Please design the large gear that turns a truck's drive wheel unit by ±95°. One pinion drives it; a second, 130.5° round from the first, turns the angle encoder.

Datum: the steering axis and the top face of the slewing ring's turning part.
- Pinions: 18 teeth, module 3, 20°, on centres of 147 mm. Their teeth run from 1.5 mm below the datum face to 20.5 above.
- Slewing ring: turning part 200 mm across. The fixed part's top is 3 mm lower.
- Gearbox neck: 139.9 mm, coming up through the middle.
- Motor flange: 196 mm across, on top. Six M10 and two M8 screws on a 170 mm circle join the stack, the M10 from 0° and the M8 at 30° and 210°.

Torque is 240 N m, 480 at peak, in both directions. 400 a year.

Centres of 147 mm with an 18-tooth pinion leave 80 teeth for the gear, 240 mm on the pitch circle. Each pinion runs over 190° of it. Together they use 320°, so a full ring of teeth is right, and it hobs in one pass.

At peak the tooth force is 480 N m / 0.12 m = 4 kN. With 19.05 mm of face the tooth root sees about 165 MPa. C45 carries that, and induction hardening protects the flanks, which work over the same few teeth all day. The thickness also keeps the whole face inside the pinions' 22 mm.

The blank is laser-cut and drilled. The 140 mm bore is ground after hardening, because it centres the gear on the gearbox neck and so decides the backlash; the teeth are cut 0.25 mm thin to allow for it.

Six 11 mm and two 9 mm holes let the screws clamp the gear flat between ring and motor flange. No key is needed.

The part in build123d (millimetres):

```python
"""Steering gear."""

from math import acos, cos, degrees, pi, radians, sin, tan
from build123d import *

SIDES = (-1, 1)
UP = (0, 0, 1)
ON_BASE = (Align.CENTER, Align.CENTER, Align.MIN)
T13 = 12.7
T19 = 19.05
CLEAR = {3: 3.4, 4: 4.5, 5: 5.5, 6: 6.6, 8: 9, 10: 11, 12: 13.5, 16: 17.5}
SKIRT_Z = 103
FLANK_HEEL, FLANK_FRONT, FLANK_GAP = (-74, 196), 334, 7
VENTS, VENT_X, VENT_Z, VENT_STEP, VENT_W, VENT_DROP = (41, 61, 79, 94, 108, 119, 129, 137, 143, 148, 152), 96, 1089, 22, 9, 5
CRANE_SLOT, LASHING_HOLE = (27, 1134), (26, 734)
FLAP_VENTS = range(4, 9)
FLAP_WINDOW, FLAP_SCREWS = ((156, 962), (104, 60, 10)), [(148, 919), (184, 919)]  # in the truck's side plate; the gear doesn't use them
CHARGER_AT = (204, 465)
CHARGER_PITCH = (150, 140)
CHARGER_WINDOW = (110, 100)
APRON_TOP = 340
CORNER_X = 208
CORNER_TOP = 245
CORNER_SCREW_IN = 20
CORNER_SCREW_Z = (126, 218)
RING_BORE = 140
HUB_BOLTS = 170
HUB_SCREW_ANGLE = 30
MODULE = 3
GEAR_TEETH = 80
BACKLASH = 0.25
HOOD_TOP = 1220
HOOD_ROWS = [(400, 160, 1, 56, 2, 125), (399, 260, 1, 58, 2, 141), (397, 360, 1, 60, 3, 157), (394, 460, 2, 63, 5, 173),
             (391, 560, 2, 67, 7, 189), (387, 660, 2, 70, 10, 206), (383, 760, 3, 72, 13, 223), (377, 850, 6, 72, 17, 239),
             (362, 935, 15, 72, 21, 255), (331, 1015, 27, 72, 24, 275), (286, 1086, 38, 68, 24, 296), (227, 1149, 49, 59, 20, 311),
             (163, 1196, 62, 50, 12, 316), (90, 1217, 83, 43, 3, 316), (10, HOOD_TOP, 90, 43, 1, 316), (-70, HOOD_TOP, 90, 43, 1, 316)]


def holes(points, way, d, depth):
    """Plain holes, drilled from the points along way."""
    with Locations(*[Plane(p, z_dir=way) for p in points]):
        Cylinder(d / 2, depth, align=ON_BASE, mode=Mode.SUBTRACT)


def circles(points, d):
    """Holes in the open sketch."""
    with Locations(*points):
        Circle(d / 2, mode=Mode.SUBTRACT)


def grid(x, y, at=(0, 0)):
    return [(at[0] + i * x / 2, at[1] + j * y / 2) for i in SIDES for j in SIDES]


def ring_of(count, d, start=0, at=(0, 0)):
    return [(at[0] + d / 2 * cos(radians(start + 360 * k / count)), at[1] + d / 2 * sin(radians(start + 360 * k / count))) for k in range(count)]


def hood_point(row, y, out):
    x, z, lean = row[:3]
    return Vector(x + out * cos(radians(lean)), y, z + out * sin(radians(lean)))


def row_at(index, value):
    """The row between two rows at which x (index 0) or z (index 1) has this value."""
    a, b = next((a, b) for a, b in zip(HOOD_ROWS, HOOD_ROWS[1:]) if (a[index] - value) * (b[index] - value) <= 0)
    return tuple(p + (q - p) * (value - a[index]) / (b[index] - a[index]) for p, q in zip(a, b))


def flank_edge(top, gap):
    """Points of the front edge of the truck's side plate, up to that height; the gear doesn't use them."""
    rows = [row for row in HOOD_ROWS[3:14] if row[1] < top - 40] + ([row_at(1, top)] if top < HOOD_TOP else [HOOD_ROWS[14]])
    return [(FLANK_FRONT - gap + FLANK_GAP - 3, APRON_TOP), *[(p.X, p.Z) for p in (hood_point(row, 0, -row[3] - gap) for row in rows)]]


def flank(charger):
    edge = flank_edge(2 * HOOD_TOP, FLANK_GAP)
    with BuildPart() as part:
        with BuildSketch() as sketch:
            with BuildLine():
                Spline(*edge)
                Polyline(edge[-1], (0, edge[-1][1]), (0, FLANK_HEEL[1]), FLANK_HEEL, (FLANK_HEEL[0], SKIRT_Z), (CORNER_X, SKIRT_Z),
                         (CORNER_X, CORNER_TOP), (edge[0][0], CORNER_TOP), edge[0])
            make_face()
            fillet(sketch.vertices().sort_by_distance((0, FLANK_HEEL[1], 0))[0], 50)
            for k, length in enumerate(VENTS):
                if charger and k in FLAP_VENTS:
                    continue
                with Locations((VENT_X + length / 2, VENT_Z - k * VENT_STEP - length / 2 * tan(radians(VENT_DROP)))):
                    SlotOverall(length, VENT_W, rotation=-VENT_DROP, mode=Mode.SUBTRACT)
            with Locations(CRANE_SLOT):
                SlotOverall(38, 18, rotation=90, mode=Mode.SUBTRACT)
            circles([LASHING_HOLE, *[(CORNER_X - CORNER_SCREW_IN, z) for z in CORNER_SCREW_Z]], CLEAR[8])
            if charger:
                circles(FLAP_SCREWS, 4)
                with Locations(FLAP_WINDOW[0]):
                    RectangleRounded(*FLAP_WINDOW[1], mode=Mode.SUBTRACT)
                circles(grid(*CHARGER_PITCH, CHARGER_AT), 6)
                with Locations(CHARGER_AT):
                    RectangleRounded(*CHARGER_WINDOW, 15, mode=Mode.SUBTRACT)
        extrude(amount=T13)
    return part.part


HUB_SCREWS = ring_of(2, HUB_BOLTS, HUB_SCREW_ANGLE)


def involute_gear(teeth):
    """The outline of a spur gear with a tooth on +X: 20 degree involute, 2.25 modules deep."""
    pitch = MODULE * teeth / 2
    base, root, tip = pitch * cos(radians(20)), pitch - 1.25 * MODULE, pitch + MODULE

    def flank(r, turn, s):
        roll = acos(min(base / r, 1))
        angle = turn + s * ((pi * MODULE / 2 - BACKLASH) / (2 * pitch) + tan(radians(20)) - radians(20) - tan(roll) + roll)
        return r * cos(angle), r * sin(angle)

    low, step = max(base, root), 2 * pi / teeth
    with BuildLine() as tooth:
        for s in SIDES:
            Spline(*[flank(low + (tip - low) * f, 0, s) for f in (0, 0.15, 0.4, 0.7, 1)])
            if low > root:
                Line(flank(root, 0, s), flank(low, 0, s))
        RadiusArc(flank(tip, 0, -1), flank(tip, 0, 1), -tip)
        RadiusArc(flank(root, 0, 1), flank(root, step, -1), -root)
    return Face(Wire([edge.rotate(Axis.Z, degrees(k * step)) for k in range(teeth) for edge in tooth.edges()]))


teeth = involute_gear(GEAR_TEETH)
with BuildPart() as part:
    extrude(teeth, T19, dir=UP)
    holes([(0, 0, 0)], UP, RING_BORE, T19)
    holes([(x, y, 0) for x, y in ring_of(6, HUB_BOLTS)], UP, CLEAR[10], T19)
    holes([(x, y, 0) for x, y in HUB_SCREWS], UP, CLEAR[8], T19)

result = part.part
```
